The birdhouse should read as a cottage, and for that it wants a chimney; it has no other job. It stands plumb on one roof slope, which falls at 45 degrees. Its axis meets the roof's surface 36.5 mm to the side of the ridge. Take that point as datum: the highest trim on the roof is 41 mm above it, and the chimney mustn't add to the carton's height.

People will lift the roof by it, so count on a 50 N pull. It stands in full weather. 10,000 a year, and it should cost next to nothing.

Cheapest is a length of planed square pine with one mitred end. I take 26 mm square, and a 45 degree cut lets it stand plumb on the slope.

Its top is 27 mm above the datum, 14 mm under the highest trim, so the carton stays as it is. The uphill side is then 14 mm high and the downhill side 40 mm.

The mitred foot is about 26 x 37 mm. If it is glued all over, a 50 N pull gives only 50 / 950 = 0.05 MPa, so the piece needs no tenon or socket.

The upright corners and the top edge are rounded to 1.5 mm, because paint wears thin on sharp edges. The foot stays sharp, to close on the roof. It is solid: a flue hole would hold rain and take another operation.

The model, in CadQuery:

```python
"""Chimney."""

from math import cos, radians, tan
import cadquery as cq

PITCH, RIDGE = 45, 228  # RIDGE is the underside's apex
ROOF = 10
CHIMNEY, CHIMNEY_X, CHIMNEY_TOP, CHIMNEY_R = 26, 36.5, 233, 1.5  # halfway along the roof
CHIMNEY_FOOT = RIDGE + ROOF / cos(radians(PITCH)) - CHIMNEY_X * tan(radians(PITCH))

# everything below the slope of the roof
reach = 2 * CHIMNEY
drop = reach * tan(radians(PITCH))
below_roof = (
    cq.Workplane("XZ")
    .polyline([(-reach, -drop), (reach, drop), (reach, -drop)])
    .close()
    .extrude(CHIMNEY, both=True)
)

result = (
    cq.Workplane("XY")
    .workplane(offset=CHIMNEY_TOP - CHIMNEY_FOOT)
    .rect(CHIMNEY, CHIMNEY)
    .extrude(-2 * CHIMNEY)
    .edges("|Z or >Z")
    .fillet(CHIMNEY_R)
    .cut(below_roof)
)
```
